Front wall of a benchtop plate imager; keeps out room light, wiped with ethanol, 100 a year. Datum: mid-width on the bench; x back from the foremost face, y left, z up (mm).

- Housing behind starts at x 23: 478 wide, z 14 to 347, roof lowered to 338 from y −172 to 54.
- Base top z 24: M4 screws from below at x 34, y 0, ±175. Roof underside z 335: M4 at x 34, y −200, 80, 200.
- Side panels, 2 thick, centred 7.5 inside the sides, reach x 19.5.
- Opening y −141 to 23, above z 252. Door face x 16.5, y −145 to 31 when shut, lower edge z 248, slides 166 left; its tab (y −140 to −132, z 253 to 275) stands out forwards.
- Flush hatch 156 x 202 x 5, centre y 140, z 149; magnets 6 x 3 at ±55, ±95; reed switch 6 x 20 at 0, −95.
- Switch plate 65 x 37 x 1.5, centre y −14.5, z 76.
- Wheel at y −111, z 157: rim 88, back at x 8; barrel 60.

The wall needs a rounded shoulder, a recess and many seats in one piece. At 100 a year that means polyurethane cast in a silicone mould, with brass inserts for the base screws. Behind its skin it is cored to walls of about 6 mm, within a solid rim 22 mm high at the foot, 21 at the top and 13 wide at the sides.

The lowered roof runs on down the front as a bay 9 mm deep. The wheel's rim then turns 1 mm clear of the bay's floor, and a 64 mm hole clears its barrel by 2.

Behind the sill a 6 mm ledge forms the door's track, with its floor at z 247. A notch in the left cheek takes the tab when the door is open. The tab reaches through the wall from the door behind it, so the notch is cut right through, to y 34 where the tab stops. A shut door that ends at y 31 leaves a slot there, 3 mm wide and 24 high, which lets in room light. The door's designer is therefore asked to lengthen its face by 7 mm, to y 38, so that it laps the notch by 4. The wall has room for it: the open door then ends at y 204, and the hollow runs to y 226.

The hatch sits in a 5 mm deep seat on a ledge about 12 wide, with pockets for the magnets. A 20 mm finger notch beside it lets a hand peel it off.

Lugs reach under the roof and onto the base. The roof lugs have 5.5 mm holes for M4, which take up the casting's shrinkage. The panel grooves run out at the bottom, so the front comes off with the panels in place.

CAD program (build123d, mm):

```python
"""Front. Here x = 0 is the housing's mid-depth, 167.5 behind the foremost face; y and z are as in the brief."""

from functools import cache
from build123d import *

WIDTH, DEPTH, HEIGHT = 478, 335, 347
SIDE_Y, REAR_X, FRONT_X = WIDTH / 2, DEPTH / 2, -DEPTH / 2
FOOT_H = 12
PAD_T = 2
BASE_Z, BASE_T, TOP_T = FOOT_H + PAD_T, 10, 12
FLOOR_Z, TOP_Z, SEAM_X = BASE_Z + BASE_T, HEIGHT - TOP_T, FRONT_X + 23
SHOULDER_R, CORNER_R, EDGE_R, WALL, RIM = 22, 25, 4, 6, 24
POST = 31.5
COVE_R, COVE_END, COVE_FRONT, COVE_Z = 4, 26, 18, (18.5, 341)
PANEL_IN = 7.5
PANEL_LAP = 3.5
GROOVE_W = 2.5
GROOVE_DEEP = 4
PANEL_X, PANEL_Y = (SEAM_X - PANEL_LAP, REAR_X - POST + PANEL_LAP), SIDE_Y - POST + PANEL_LAP
PANEL_Z = FLOOR_Z - GROOVE_DEEP
INSERT_L = 8
LUG = 20
LUG_H = 12
TOP_LUG_H = 5
LUG_X = SEAM_X + 11
LUG_HOLE = 5.5
HOLLOW_Y = SIDE_Y - 13
BASE_LUGS, TOP_LUGS = [(LUG_X, y) for y in (-175, 0, 175)], [(LUG_X, y) for y in (-200, 80, 200)]
BAY_Y, BAY_W, BAY_DEEP, BAY_Z, BAY_END, BAY_R = -59, 226, 9, 40, 10, 12
BAY_X = FRONT_X + BAY_DEEP
DOOR_Z = 325
SILL_Z = 252
OPENING = 164
DOOR_TRAVEL = 166
DOOR_GAP = 1
DOOR_LAP = 4
DOOR_TAIL = 8
CHEEK = 14
OPENING_Y = (BAY_Y - OPENING / 2, BAY_Y + OPENING / 2)
DOOR_Y, JAMB_Y, TRACK_Z = (OPENING_Y[0] - DOOR_LAP, OPENING_Y[1] + DOOR_TAIL), OPENING_Y[0] - CHEEK, SILL_Z - DOOR_LAP - DOOR_GAP
TAB_Y = OPENING_Y[0] + DOOR_GAP
TAB_Z = SILL_Z + DOOR_GAP
TAB_W = 8
TAB_H = 22
REED_D = 6
HATCH_Y, HATCH_Z, HATCH_W, HATCH_H, HATCH_T, HATCH_R, LEDGE = 140, 149, 156, 202, 5, 8, 12
HATCH_MAGNETS = [(x, s * (HATCH_H - LEDGE) / 2) for s in (-1, 1) for x in (-55, 55)]
MAGNET_D = 6
MAGNET_H = 3
HATCH_GAP = 0.5
GLUE_PLAY = 0.2
HATCH_REEDS = [(0, s * (HATCH_H - LEDGE) / 2) for s in (-1, 1)]  # all magnets of the hatch face one way, so that it works either way up
NOTCH, NOTCH_X, NOTCH_DEEP, NOTCH_WALL = 20, HATCH_W / 2 + 2, HATCH_T + 10, 4
SWITCH_Y = -14.5
SWITCH_Z = 76
SWITCH_W = 65
SWITCH_H = 37
SWITCH_DEEP = 2
WHEEL_Y = -111
WHEEL_Z = 157
BARREL_D = 60
FLIP = Rot(180, 0, 0)
TO_FRONT = Plane(origin=(0, 0, 0), x_dir=(0, -1, 0), z_dir=(-1, 0, 0)).location


def span(x, y, z):
    """A box between pairs of limits."""
    return Solid.make_box(x[1] - x[0], y[1] - y[0], z[1] - z[0], Plane((x[0], y[0], z[0])))


def at(z, points):
    return [Pos(x, y, z) for x, y, *_ in points]


def bore(d, depth):
    """A flat-bottomed hole along -z."""
    return Solid.make_cylinder(d / 2, depth, Plane(FLIP))


def cut(tool, places):
    """Takes the tool out of the part that is being built, at each place."""
    add([place * tool for place in places], mode=Mode.SUBTRACT)


@cache
def housing():
    """The outer body that front, top, base and posts share: bay, and a cove and a groove round each panel."""
    with BuildPart() as bay:
        add(span((FRONT_X - 20, BAY_END), (BAY_Y - BAY_W / 2, BAY_Y + BAY_W / 2), (BAY_Z, HEIGHT + 20)))
        with BuildSketch(Plane.XZ) as floor:
            with Locations((BAY_X, HEIGHT - BAY_DEEP)):
                Rectangle(DEPTH, HEIGHT, align=(Align.MIN, Align.MAX))
            fillet(floor.vertices().group_by(Axis.X)[0].sort_by(Axis.Y)[-1], SHOULDER_R - BAY_DEEP)
        extrude(amount=WIDTH, both=True, mode=Mode.SUBTRACT)
        fillet(bay.edges().filter_by(Axis.X).group_by(Axis.Z)[0] + bay.edges().filter_by(Axis.Z).group_by(Axis.X)[-1], BAY_R)
        fillet(bay.edges().filter_by(Axis.Y).group_by(Axis.Z)[0].sort_by(Axis.X)[-1], COVE_R)
    with BuildPart() as coves:
        add(span((FRONT_X + COVE_FRONT, REAR_X - COVE_END), (SIDE_Y - COVE_R, SIDE_Y + 4 * COVE_R), COVE_Z))
        mirror(about=Plane.XZ)
        add(span((REAR_X - COVE_R, REAR_X + 4 * COVE_R), (COVE_END - SIDE_Y, SIDE_Y - COVE_END), COVE_Z))
        add([s.fillet(COVE_R, s.edges()) for s in coves.solids()], mode=Mode.REPLACE)
    with BuildPart() as body:
        add(span((FRONT_X, REAR_X), (-SIDE_Y, SIDE_Y), (BASE_Z, HEIGHT)))
        fillet(body.edges().filter_by(Axis.Z).group_by(Axis.X)[-1], CORNER_R)
        fillet(body.edges().filter_by(Axis.Y).group_by(Axis.X)[0].sort_by(Axis.Z)[-1], SHOULDER_R)
        fillet(body.faces().sort_by(Axis.Z)[0].edges() + body.edges().filter_by(Axis.Z).group_by(Axis.X)[0], EDGE_R)
        add(bay.part, mode=Mode.SUBTRACT)
        fillet(body.edges(Select.NEW), 3)
        add(coves.part, mode=Mode.SUBTRACT)
        with BuildSketch(Plane.XY.offset(PANEL_Z)):
            with Locations([(sum(PANEL_X) / 2, s * (SIDE_Y - PANEL_IN)) for s in (-1, 1)]):
                SlotCenterToCenter(PANEL_X[1] - PANEL_X[0], GROOVE_W)
            with Locations((REAR_X - PANEL_IN, 0)):
                SlotCenterToCenter(2 * PANEL_Y, GROOVE_W, rotation=90)
        extrude(amount=TOP_Z + GROOVE_DEEP - PANEL_Z, mode=Mode.SUBTRACT)
    return body.part


HATCH_PLANE = Plane(Pos(FRONT_X, HATCH_Y, HATCH_Z) * TO_FRONT)
SWITCH_PLANE = Plane(Pos(BAY_X + SWITCH_DEEP, SWITCH_Y, SWITCH_Z) * TO_FRONT)

with BuildPart() as front:
    add(housing() & span((FRONT_X, SEAM_X), (-WIDTH, WIDTH), (0, HEIGHT)))
    add(span((FRONT_X, SEAM_X), OPENING_Y, (SILL_Z, HEIGHT)), mode=Mode.SUBTRACT)
    fillet([e for e in front.edges(Select.NEW) if e.center().X < SEAM_X - 0.1], 2)
    with BuildSketch(Plane.YZ.offset(BAY_X + WALL)):  # hollow behind its wall, but for the door's track and the jamb that it shuts on
        with Locations((0, FLOOR_Z + LUG_H)):
            RectangleRounded(2 * HOLLOW_Y, DOOR_Z + DOOR_GAP - FLOOR_Z - LUG_H, 8, align=(Align.CENTER, Align.MIN))
        with Locations((JAMB_Y, TRACK_Z - WALL)):
            Rectangle(WIDTH, WALL, align=(Align.MIN, Align.MIN), mode=Mode.SUBTRACT)
            Rectangle(DOOR_Y[0] - JAMB_Y, HEIGHT, align=(Align.MIN, Align.MIN), mode=Mode.SUBTRACT)
    extrude(amount=RIM, mode=Mode.SUBTRACT)
    with BuildSketch(Plane.YZ.offset(FRONT_X + WALL)):  # beside the bay and over the hatch it is cored to the same wall
        for y0, y1, z0 in ((-HOLLOW_Y, BAY_Y - BAY_W / 2 - WALL, FLOOR_Z + LUG_H), (BAY_Y + BAY_W / 2 + WALL, HOLLOW_Y, HATCH_Z + HATCH_H / 2 + WALL)):
            with Locations((y0, z0)):
                RectangleRounded(y1 - y0, TOP_Z - LUG_H - z0, 8, align=(Align.MIN, Align.MIN))
    extrude(amount=BAY_DEEP, mode=Mode.SUBTRACT)
    for z, high, lugs in ((FLOOR_Z, LUG_H, BASE_LUGS), (TOP_Z - TOP_LUG_H, TOP_LUG_H, TOP_LUGS)):
        with BuildSketch(Plane.XY.offset(z)):
            with Locations(lugs):
                Circle(LUG / 2)
                Rectangle(LUG_X - SEAM_X, LUG, align=(Align.MAX, Align.CENTER))
        extrude(amount=high)
    cut(bore(4 + 2, INSERT_L), at(FLOOR_Z + INSERT_L, BASE_LUGS))
    cut(bore(4, LUG_H), at(FLOOR_Z + LUG_H, BASE_LUGS))
    cut(bore(LUG_HOLE, TOP_LUG_H), at(TOP_Z, TOP_LUGS))
    with BuildSketch(Plane.XY.offset(PANEL_Z)):  # the grooves run out below, so that the front lifts off
        with Locations([(sum(PANEL_X) / 2, s * (SIDE_Y - PANEL_IN)) for s in (-1, 1)]):
            SlotCenterToCenter(PANEL_X[1] - PANEL_X[0], GROOVE_W)
    extrude(amount=-BASE_T, mode=Mode.SUBTRACT)
    # The left cheek's notch takes the tab of the open door; the shut door's face has to reach y 38 to lap it
    add(span((FRONT_X, SEAM_X), (BAY_Y, TAB_Y + TAB_W + DOOR_TRAVEL), (SILL_Z, TAB_Z + TAB_H + DOOR_GAP)), mode=Mode.SUBTRACT)
    # Hatch seat with its finger notch, switch recess and wheel hole
    with BuildSketch(HATCH_PLANE.offset(-NOTCH_DEEP)):
        with Locations((NOTCH_X, 0)):
            RectangleRounded(NOTCH + 2 * NOTCH_WALL, NOTCH + 2 * NOTCH_WALL, 3 + NOTCH_WALL)
    extrude(amount=-NOTCH_WALL)
    with BuildSketch(HATCH_PLANE):
        RectangleRounded(HATCH_W + 1, HATCH_H + 1, HATCH_R + 0.5)
    extrude(amount=-HATCH_T, mode=Mode.SUBTRACT)
    with BuildSketch(HATCH_PLANE):
        RectangleRounded(HATCH_W - 2 * LEDGE, HATCH_H - 2 * LEDGE, HATCH_R)
    extrude(amount=-RIM, mode=Mode.SUBTRACT)
    with BuildSketch(HATCH_PLANE):
        with Locations((NOTCH_X, 0)):
            RectangleRounded(NOTCH, NOTCH, 3)
    extrude(amount=-NOTCH_DEEP, mode=Mode.SUBTRACT)
    cut(bore(MAGNET_D + GLUE_PLAY, MAGNET_H + HATCH_GAP), [HATCH_PLANE.location * p for p in at(-HATCH_T, HATCH_MAGNETS)])
    cut(bore(REED_D + GLUE_PLAY, RIM), [HATCH_PLANE.location * Pos(*HATCH_REEDS[0])])
    with BuildSketch(SWITCH_PLANE):
        RectangleRounded(SWITCH_W + 1, SWITCH_H + 1, 3.5)
    extrude(amount=SWITCH_DEEP, mode=Mode.SUBTRACT)
    with BuildSketch(SWITCH_PLANE):
        RectangleRounded(SWITCH_W - 8, SWITCH_H - 8, 2)
    extrude(amount=-WALL, mode=Mode.SUBTRACT)
    cut(bore(BARREL_D + 4, RIM), [Pos(FRONT_X, WHEEL_Y, WHEEL_Z) * TO_FRONT])

result = front.part
```
